- Moves a toothed belt's idler to tighten the belt, and anchors the idler's axle once it is set.
- Datum: the axle at mid-adjustment, z = 0 on the back of the web that carries the idler, x toward the motor.
- Web slot: 5.5 mm wide, letting the axle move 4 mm each way along x.
- Axle: an M5 screw from the front, standing 11 to 12 mm out behind the web.
- Tension screw: M4, along x at z = −9, pulling toward −x. Its head bears on the frame, and its tip stays at x = −9.5.
- Pull of the belt on the axle: 260 N toward +x.
- Room behind the web: 20 mm wide, and 21 mm from the datum toward −x, adjustment included.
- Must not turn while the axle is tightened.
- Quantity: 240 a year.

Two threads at right angles in a small block: milled from 6061 plate, with the end hole drilled in a jig.

The M5 thread runs through all 14 mm, so it takes the whole 11 to 12 mm of axle. The M4 thread enters the end face 9 mm below the web. Its tap drill runs on into the M5 hole, but the two screws cannot meet: at full adjustment the M4 screw's tip is still 3 mm from the axle. On the M4 screw's 8.8 mm² stress area, 260 N is 30 MPa.

The M4 thread is 11.5 mm deep. With the block drawn the full 4 mm toward −x the screw reaches 10.5 mm into it; in a thread 9 mm deep it would bottom after about 2.5 mm of tightening. The tap needs another 2.1 mm of drilled hole, 13.6 mm in all, and the M5 hole begins 13.5 mm from the end face, so the tap drill cannot stop short of it. The M5 thread is cut last, which clears the burr where the holes meet.

The block is 16 mm wide. That leaves 5 mm of bearing on each side of the slot and 2 mm to each side of the room. It reaches 16 mm from the axle toward the tension screw, and at full adjustment it is still 1 mm clear. On the other side it needs only 7 mm. The tension screw in its end keeps it from turning.

The part in build123d (millimetres):

```python
"""Tension block. Lies behind the web. The jack screw draws it along the slot; the idler's axle then clamps it."""

import math
from build123d import *

X, Y, Z = Vector(1, 0, 0), Vector(0, 1, 0), Vector(0, 0, 1)
THREAD_PITCH = {2: 0.4, 3: 0.5, 4: 0.7, 5: 0.8, 6: 1.0, 8: 1.25}
TAP_DRILL = {2: 1.6, 3: 2.5, 4: 3.3, 5: 4.2, 6: 5.0, 8: 6.8}
LEAD_IN = 0.4
TENSIONER_X, TENSIONER_W, TENSIONER_H, JACK_DEPTH = (-16, 7), 16, 14, 9
CUT = Mode.SUBTRACT
STANDING = (Align.CENTER, Align.CENTER, Align.MIN)


def span(size, middle=0):
    return middle - size / 2, middle + size / 2


def rectangle(u, v, radius=0):
    return [(u[0], v[0], radius), (u[1], v[0], radius), (u[1], v[1], radius), (u[0], v[1], radius)]


def outline(corners, *voids):
    """A sketch through corners (u, v) or (u, v, radius), less its voids."""
    with BuildSketch(mode=Mode.PRIVATE) as sketch:
        with BuildLine():
            Polyline(*[p[:2] for p in corners], close=True)
        make_face()
        for radius in sorted({p[2] for p in corners if len(p) > 2 and p[2]}):
            rounded = [p[:2] for p in corners if p[2:] == (radius,)]
            fillet([v for v in sketch.vertices() if any(math.dist((v.X, v.Y), p) < 1e-4 for p in rounded)], radius)
        for void in voids:
            add(outline(void), mode=CUT)
    return sketch.sketch


def prism(section, axis, limits, mode=Mode.ADD):
    """Extrudes a sketch or a list of corners along "x" (drawn in y, z), "y" (in x, z) or "z" (in x, y)."""
    plane, way = {"x": (Plane.YZ, X), "y": (Plane.XZ, Y), "z": (Plane.XY, Z)}[axis]
    sketch = outline(section) if isinstance(section, list) else section
    extrude(Pos(way * limits[0]) * (plane * sketch), amount=limits[1] - limits[0], dir=way, mode=mode)


def facing(spot, way, x=None):
    """The place at spot whose z points along way."""
    return Plane(origin=spot, x_dir=x, z_dir=way).location


def rod(d, spots, way, length, mode=Mode.ADD):
    with Locations(*[facing(p, way) for p in spots]):
        Cylinder(d / 2, length, align=STANDING, mode=mode)


def hole(kind, d, spots, way, depth):
    """Holes of one kind: drill, counterbore, thread, blind thread (its tap drill goes three pitches further) or seat."""
    rod(d, spots, way, depth, CUT)
    if kind == "blind thread":
        rod(TAP_DRILL[d], spots, way, depth + 3 * THREAD_PITCH[d], CUT)
    if kind == "seat":
        with Locations(*[facing(p, way) for p in spots]):
            Cone(d / 2 + LEAD_IN, d / 2, LEAD_IN, align=STANDING, mode=CUT)


def tapped_through(m, spots, way, depth):
    hole("thread", m, spots, way, depth)


def tapped(m, spots, way, depth):
    hole("blind thread", m, spots, way, depth)


with BuildPart() as tensioner:
    prism(rectangle(TENSIONER_X, span(TENSIONER_W), 1), "z", (-TENSIONER_H, 0))
    hole("drill", TAP_DRILL[4], [(TENSIONER_X[0], 0, -JACK_DEPTH)], X, -TENSIONER_X[0])  # runs on into the M5 hole
    tapped(4, [(TENSIONER_X[0], 0, -JACK_DEPTH)], X, 11.5)  # the screw reaches 10.5 into it
    tapped_through(5, [(0, 0, 0)], -Z, TENSIONER_H)  # cut last

result = tensioner.part
```
